One-piece cover for an indoor transport robot, 60 a year, 5 to 40 °C. No payload rests on it.

Datum: floor under the robot's centre; x across, y to the rear, z up. It follows a base plate 800 long, 550 wide, corners cut 62. Rim at z 72, deck at z 402.

Passing through the deck: steel posts 32 across at (±223, ±201), pins 28 at (±199, ±286). Scanners, 80 square, turned 45°, tops at z 122: (-217, -342) and (217, 342).

Flush hatches, seam 0.5:
- deck: 389 x 338 R30 centred y 39, merged with 258 x 404 R12 centred y 35
- both sides: 192 x 217 R20 at y ±197, z 258.5
- console: 232 x 227 R20, centred 134.5 up a 36° slope from y -400, z 243

Backing frames, 3.28 under the outer face, reach 10, 6 and 12 past these.

Steel inside: a frame, 484 x 650, lies 8 under the deck's outer face; guards at z 72 to 75 end 6 inside the walls' outer face; round the middle of both sides, z 214, screw heads reach to 5.3 inside that face, over 104 across.

Round openings: 75, middle of both sides, z 214; for a 19 mm button, rear, z 300.

At 60 a year a large cover suits vacuum forming: one tool, and no hand lay-up. ABS forms well and takes indoor knocks; the mean wall is 5 mm.

The walls lean in by 1.1° to leave the tool. The cut corners start at R22 on the rim and run out into R96 at the deck, whose edge is R28, so the sheet isn't drawn into sharp corners. The console recess widens upward for the same release.

A formed wall varies in thickness, so it can't set the hatches' level. Seats are milled 3.28 under the outer face, 0.8 larger all round than the frames, which are jigged from the outer face. To clear the steel inside by 1 mm, the deck may be 7 mm thick, the wall at the rim 5 and, over 110 across round both side openings, 4; what forms thicker there is milled off from inside. The 5 drawn round those openings is too thick: it clears the screw heads by only 0.3, which the shell's shrinking in the cold takes up.

ABS grows more than the steel inside: over 300 mm and 18 K by about 0.4 mm. The post holes are therefore 34 across, 1 mm clear all round. The pin holes are 30, and the scanner notches leave 2 mm. All openings are milled after forming.

CAD program (CadQuery, mm):

```python
"""Shell."""

import math
import cadquery as cq

LENGTH, WIDTH, HEIGHT = 800, 550, 402
CORNER, RIM_R, TOP_R, EDGE_R = 62, 20, 100, 28  # the cut corners of the rim run out into round ones at the deck
RIM_Z, WALL = 72, 5  # the mean wall; as formed it is thicker on the deck and its corners, and thinner toward the rim
DRAFT, DRAFT_Z = 1.1, 190  # the shell's walls lean in, and have the full size at this height
RECESS_W, RECESS_FLARE, RECESS_R, RECESS_EDGE_R = 256, 8, 8, 10
SLOPE, SLOPE_Z = 36, 243
PANEL_T, SEAM = 3.04, 0.5
LOAD_X = 223
LOAD_Y = 201
LOAD_D = 32
POST_PLAY, SCANNER_PLAY = 1, 2  # over 18 K the shell moves against the steel by 0.4 at the posts and 0.6 at the scanners
LIFT_X = 199
LIFT_Y = 286
LIFT_HOLE_D = 30
PORTHOLE_Z, PORTHOLE_D = 214, 75
RELEASE_Z, RELEASE_HOLE = 300, 19.5  # the button in the rear wall that lifts the brakes while it is held
TOP_HATCH_Y, TOP_HATCH_L, TOP_HATCH_W = 35, 404, 258
TOP_WING_Y, TOP_WING_L, TOP_WING_W, TOP_WING_R, TOP_STEP_R = 39, 338, 389, 30, 12
SIDE_HATCH = (192, 217, 20)
SIDE_HATCH_Z = 258.5
CONSOLE_PLATE, CONSOLE_Y = (232, 227, 20), 134.5
FRAME_T = 4.76
FRAME_STANDOFF_L = 5
FRAME_BACK = PANEL_T + FRAME_STANDOFF_L  # under the outer face
FRAME_SEAT, FRAME_SEAT_H, FRAME_PLAY = FRAME_BACK - FRAME_T, 5, 0.8
TOP_LAND = 10
SIDE_LAND = 6
CONSOLE_LAND = 12
WHEELBASE = 394
SCANNER_X = 217
SCANNER_Y = 342
SCANNER_W = 80
SCANNER_TOP = 122
HALF_TURNS = (0, 180)


def sin(degrees):
    return math.sin(math.radians(degrees))


def cos(degrees):
    return math.cos(math.radians(degrees))


def lean(z):
    """How far the shell's wall stands inside the footprint at that height."""
    return (z - DRAFT_Z) * sin(DRAFT) / cos(DRAFT)


def side_plane(y, z):
    """On the outside of the left wall, x to the rear and y up."""
    return cq.Plane(origin=(WIDTH / 2 - lean(z), y, z), xDir=(0, 1, 0), normal=(cos(DRAFT), 0, sin(DRAFT)))


DECK_PLANE = cq.Plane(origin=(0, 0, HEIGHT), xDir=(1, 0, 0), normal=(0, 0, 1))
CONSOLE_PLANE = cq.Plane(origin=(0, -LENGTH / 2 + lean(SLOPE_Z) - 1, SLOPE_Z), xDir=(1, 0, 0), normal=(0, -sin(SLOPE), cos(SLOPE)))
SIDE_HATCH_PLANES = [side_plane(y, SIDE_HATCH_Z) for y in (-WHEELBASE / 2, WHEELBASE / 2)]
LOAD_POINTS = [(x, y) for x in (-LOAD_X, LOAD_X) for y in (-LOAD_Y, LOAD_Y)]
LIFT_POINTS = [(x, y) for y in (-LIFT_Y, LIFT_Y) for x in (LIFT_X, -LIFT_X)]
RELEASE_PLANE = cq.Plane(origin=(0, LENGTH / 2 - lean(RELEASE_Z), RELEASE_Z), xDir=(-1, 0, 0), normal=(0, cos(DRAFT), sin(DRAFT)))


def drilled(plane, points, d):
    """Plain holes through the wall, as a tool body."""
    return cq.Workplane(plane).workplane(offset=1).pushPoints(points).circle(d / 2).extrude(-WALL - 2)


def opening(plane, outline):
    """A cut through the wall, as a tool body."""
    return cq.Workplane(plane).workplane(offset=1).placeSketch(outline).extrude(-WALL - 2)


def seat(plane, outline):
    """A frame's seat in the back of the wall, as a tool body."""
    return cq.Workplane(plane).workplane(offset=-FRAME_SEAT).placeSketch(outline).extrude(-FRAME_SEAT_H)


def plan(radius, inset=0):
    """The footprint with its cut corners."""
    return (
        cq.Sketch()
        .rect(WIDTH - 2 * inset, LENGTH - 2 * inset)
        .vertices()
        .chamfer(CORNER - inset * (2 - math.sqrt(2)))
        .reset()
        .vertices()
        .fillet(radius - inset)
        .reset()
    )


def is_straight(edge):
    return abs(edge.Length() - (edge.endPoint() - edge.startPoint()).Length) < 1e-6


def hull(inset=0, run_out=0):
    """The shell's outer body or, with an inset, the room inside it; run_out carries it on below the rim."""
    levels = (RIM_Z - run_out, HEIGHT - inset)
    sections = [
        plan(RIM_R + (TOP_R - RIM_R) * (z - RIM_Z) / (HEIGHT - RIM_Z), inset + lean(z)).moved(cq.Location((0, 0, z)))
        for z in levels
    ]
    skin = cq.Workplane("XY").placeSketch(*sections).loft(ruled=True, clean=False).faces().vals()
    # the flat walls are true planes
    skin = [cq.Face.makeFromWires(f.outerWire()) if all(is_straight(e) for e in f.Edges()) else f for f in skin]
    body = cq.Workplane(obj=cq.Solid.makeSolid(cq.Shell.makeShell(skin)))
    body = body.faces(">Z").edges().fillet(EDGE_R - inset)

    up_slope, half = CONSOLE_PLANE.yDir, RECESS_W / 2 + inset
    profile = (
        cq.Sketch()
        .polygon([(-half, -inset), (half, -inset), (half + RECESS_FLARE, 300), (-half - RECESS_FLARE, 300), (-half, -inset)])
        .vertices("<Y")
        .fillet(RECESS_R + inset)
        .reset()
    )
    recess = (
        cq.Workplane(cq.Plane(origin=CONSOLE_PLANE.origin, xDir=(-1, 0, 0), normal=up_slope))
        .workplane(offset=-LENGTH / 2)
        .placeSketch(profile)
        .extrude(LENGTH)
    )
    body = body.cut(recess)

    # the recess's edges toward the outside belong to only one of its faces
    walls = [f for f in body.faces().vals() if abs(f.normalAt().dot(up_slope)) < 1e-6 and abs(f.Center().x) < half + RECESS_FLARE]
    edges = [e for f in walls for e in f.Edges()]
    rim = [e for e in edges if sum(e.isSame(other) for other in edges) == 1]
    return body.newObject(rim).fillet(RECESS_EDGE_R - inset)


def rounded(size, y=0, grow=0):
    """A rounded rectangle from (width, length, radius)."""
    return (
        cq.Sketch()
        .push([(0, y)])
        .rect(size[0] + 2 * grow, size[1] + 2 * grow)
        .reset()
        .vertices()
        .fillet(size[2] + grow)
        .reset()
    )


def top_hatch_outline(grow=0, step_r=0):
    """The top hatch with its wings; step_r rounds the inner corners between them."""
    outline = (
        cq.Sketch()
        .push([(0, TOP_WING_Y)])
        .rect(TOP_WING_W + 2 * grow, TOP_WING_L + 2 * grow)
        .reset()
        .push([(0, TOP_HATCH_Y)])
        .rect(TOP_HATCH_W + 2 * grow, TOP_HATCH_L + 2 * grow)
        .reset()
        .clean()
    )
    if step_r:
        x, y = TOP_HATCH_W / 2 + grow + 1, TOP_WING_L / 2 + grow + 1
        steps = cq.selectors.BoxSelector((-x, TOP_WING_Y - y, -1), (x, TOP_WING_Y + y, 1))
        outline = outline.vertices(steps).fillet(step_r).reset()
    return (
        outline.vertices("<X or >X")
        .fillet(TOP_WING_R + grow)
        .reset()
        .vertices("<Y or >Y")
        .fillet(TOP_STEP_R + grow)
        .reset()
    )


SCANNER_NOTCH = (SCANNER_W / 2, SCANNER_W + 2 * SCANNER_PLAY)


def make_shell():
    cuts = [
        opening(DECK_PLANE, top_hatch_outline(SEAM, TOP_STEP_R - SEAM)),
        opening(CONSOLE_PLANE, rounded(CONSOLE_PLATE, CONSOLE_Y, SEAM)),
        seat(DECK_PLANE, top_hatch_outline(TOP_LAND + FRAME_PLAY)),
        seat(CONSOLE_PLANE, rounded(CONSOLE_PLATE, CONSOLE_Y, CONSOLE_LAND + FRAME_PLAY)),
        drilled(DECK_PLANE, LOAD_POINTS, LOAD_D + 2 * POST_PLAY),
        drilled(DECK_PLANE, LIFT_POINTS, LIFT_HOLE_D),
        drilled(RELEASE_PLANE, [(0, 0)], RELEASE_HOLE),
    ]

    # these come again on the other side, half a turn on
    paired = [opening(plane, rounded(SIDE_HATCH, grow=SEAM)) for plane in SIDE_HATCH_PLANES]
    paired += [seat(plane, rounded(SIDE_HATCH, grow=SIDE_LAND + FRAME_PLAY)) for plane in SIDE_HATCH_PLANES]
    paired.append(drilled(side_plane(0, PORTHOLE_Z), [(0, 0)], PORTHOLE_D))
    paired.append(
        cq.Workplane("XY")
        .box(*SCANNER_NOTCH, RIM_Z, centered=(True, True, False))
        .translate((-SCANNER_W / 2, 0, SCANNER_TOP + SCANNER_PLAY - RIM_Z))
        .rotate((0, 0, 0), (0, 0, 1), 45)
        .translate((-SCANNER_X, -SCANNER_Y, 0))
    )
    cuts += [tool.rotate((0, 0, 0), (0, 0, 1), turn) for turn in HALF_TURNS for tool in paired]

    shell = hull().cut(hull(WALL, 1))
    for tool in cuts:
        shell = shell.cut(tool)
    return shell


result = make_shell()
```
